Design the lower shell of a flat, evacuated copper chamber that takes 180 W from a processor package, 75.4 mm in x by 58.5 mm in y, centred under it. The datum is the centre of the seam, where a flat lid of 118 × 81.5 mm, with a 26 × 5 mm notch in the middle of its +y side, is brazed on at 850 °C in hydrogen; the joint needs 3 mm of flat land. Inside go two wicks of 0.5 mm with 1.5 mm of vapor space between them, and 56 copper posts of 3 mm, at most 10 mm apart, which hold floor and lid apart against the air's pressure. A 2 mm tube enters along the seam at x = 0; the lid, otherwise flat, forms the upper half of its seat. Screw shoulders of 4.2 mm pass at x = -51, y = ±32.5 and x = 51, y = ±23, floating 1 mm in x and 0.4 mm in y, each with a clip 7 mm across and 0.6 mm thick under the rim. Yearly need: 30,000.

The wicks and vapor space set a hollow 2.5 mm deep. Drawing it from 1 mm oxygen-free copper, which hydrogen does not embrittle, avoids milling it out.

Drawing asks for easy walls. They lean 35° from vertical, with 2 mm inside bend radii at floor and rim. Slope and rim radius use 3.3 mm of the 6.5 mm between the floor's edge and the plate's edge or a slot, so 3.2 mm of flat land remains.

To keep that land everywhere, the floor steps inward at the four slots and at the notch. Its underside still reaches the package's outline, with almost nothing spare at the notch.

The underside is skimmed by 0.2 mm to a flat contact face, which leaves 0.8 mm of floor. That face lies 2.3 mm below the rim, so the clips, while they rest against the rim, sit 1.7 mm above it.

A half-round seat of 1.05 mm radius runs from the hollow to the notch for the tube.

CAD program (CadQuery, mm):

```python
"""Tray. The drawn lower shell; its floor's underside is the contact face for the SP3 processor's lid.

z = 0 is the outer face of the chamber's lid, 1 mm above the seam.
"""

import cadquery as cq
from math import radians, tan

LENGTH, WIDTH = 118, 81.5
SCREW_X, WIDE_PAIR, NARROW_PAIR = 51, 65, 46
SCREWS = [(-SCREW_X, WIDE_PAIR / 2), (SCREW_X, -NARROW_PAIR / 2), (-SCREW_X, -WIDE_PAIR / 2), (SCREW_X, NARROW_PAIR / 2)]
SLOT_L, SLOT_W = 6.2, 5  # each screw floats 1 in x and 0.4 in y
LID_T, TRAY_T = 1, 1  # oxygen-free copper
PLATE_CORNER = 1.5
NOTCH_W, NOTCH_DEPTH = 26, 5  # shelters the fill tube
DEPTH, SLOPE, DRAW_R = 2.5, 35, 2  # the tray's hollow
FLOOR_CORNER = 4
RIM_LAND = 6.5  # from the floor to the plates' edge and to a slot
SKIM = 0.2  # taken off the contact face once cooling fins are soldered to the lid
MARGIN = 10  # how far a plate's form runs on past its trimmed edge
FLOOR_Z = -LID_T - DEPTH
CONTACT_Z = FLOOR_Z - TRAY_T + SKIM
PORT_Y = WIDTH / 2 - NOTCH_DEPTH
TUBE_D = 2
BRAZE_GAP = 0.05  # all round the tube
SPOUT_EDGE, SPOUT_ROOT = 0.2, 0.5  # coined radii at the seam and outside


def plate_outline():
    """Corners of lid and tray, with the fill tube's notch."""
    x, y, notch = LENGTH / 2, WIDTH / 2, NOTCH_W / 2
    return [(-x, -y), (x, -y), (x, y), (notch, y), (notch, PORT_Y), (-notch, PORT_Y), (-notch, y), (-x, y)]


def plate_blank():
    base = cq.Workplane("XY", origin=(0, 0, CONTACT_Z))
    plate = base.polyline(plate_outline()).close().extrude(-CONTACT_Z).edges("|Z").fillet(PLATE_CORNER)
    slots = (
        cq.Workplane("XY", origin=(0, 0, CONTACT_Z))
        .pushPoints(SCREWS)
        .slot2D(SLOT_L, SLOT_W)
        .extrude(-CONTACT_Z)
    )
    return plate.cut(slots)


def floor_outline():
    """Corners of the chamber's floor, which keeps clear of the screws and the notch."""
    land = RIM_LAND
    x, y, step = LENGTH / 2 - land, WIDTH / 2 - land, SCREW_X - SLOT_L / 2 - land
    wide, narrow = ((pair - SLOT_W) / 2 - land for pair in (WIDE_PAIR, NARROW_PAIR))
    bay_x, bay_y, ramp = NOTCH_W / 2 + land, PORT_Y - land, NOTCH_DEPTH / 2
    half = [(-x, wide), (-step, wide), (-step, y), (step, y), (step, narrow), (x, narrow)]
    bay = [(bay_x + ramp, y), (bay_x - ramp, bay_y), (ramp - bay_x, bay_y), (-bay_x - ramp, y)]
    return [(u, -v) for u, v in half] + half[:2:-1] + bay + half[2::-1]


def with_spout(form, skin, end):
    """A plate's form with the fill tube's seat along the seam, from y = end outward."""
    radius = TUBE_D / 2 + BRAZE_GAP + skin
    seat = cq.Workplane("XZ", origin=(0, end, -LID_T)).circle(radius).extrude(-(WIDTH / 2 + MARGIN - end))
    return (
        form.union(seat)
        .edges("|Y")
        .filter(lambda edge: abs(edge.Center().x) < radius + 0.01)
        .fillet(SPOUT_ROOT if skin else SPOUT_EDGE)
    )


def tray_form(skin=0):
    """All that lies above the tray's inner face or, with a skin of one thickness, above its outer face."""
    floor, rim = FLOOR_Z - skin, -LID_T - skin
    outline = cq.Wire.makePolygon([cq.Vector(x, y, floor) for x, y in floor_outline()], close=True)
    outline = outline.fillet2D(FLOOR_CORNER, outline.Vertices())
    if skin:
        outline = outline.offset2D(skin * tan(radians(45 - SLOPE / 2)), "intersection")[0]
    form = (
        cq.Workplane("XY", origin=(0, 0, floor))
        .add(outline)
        .toPending()
        .extrude(DEPTH, taper=-SLOPE)
    )
    above = cq.Workplane("XY", origin=(0, 0, rim)).box(
        LENGTH + 2 * MARGIN, WIDTH + 2 * MARGIN, MARGIN, centered=(True, True, False)
    )
    form = form.union(above)
    for z, radius in ((floor, DRAW_R + skin), (rim, DRAW_R + TRAY_T - skin)):
        level = cq.selectors.BoxSelector(
            (-LENGTH / 2, -WIDTH / 2, z - 0.01), (LENGTH / 2, WIDTH / 2, z + 0.01)
        )
        form = form.edges(level).fillet(radius)
    return with_spout(form, skin, 0)


tray = plate_blank().intersect(tray_form(TRAY_T)).cut(tray_form())

result = tray
```
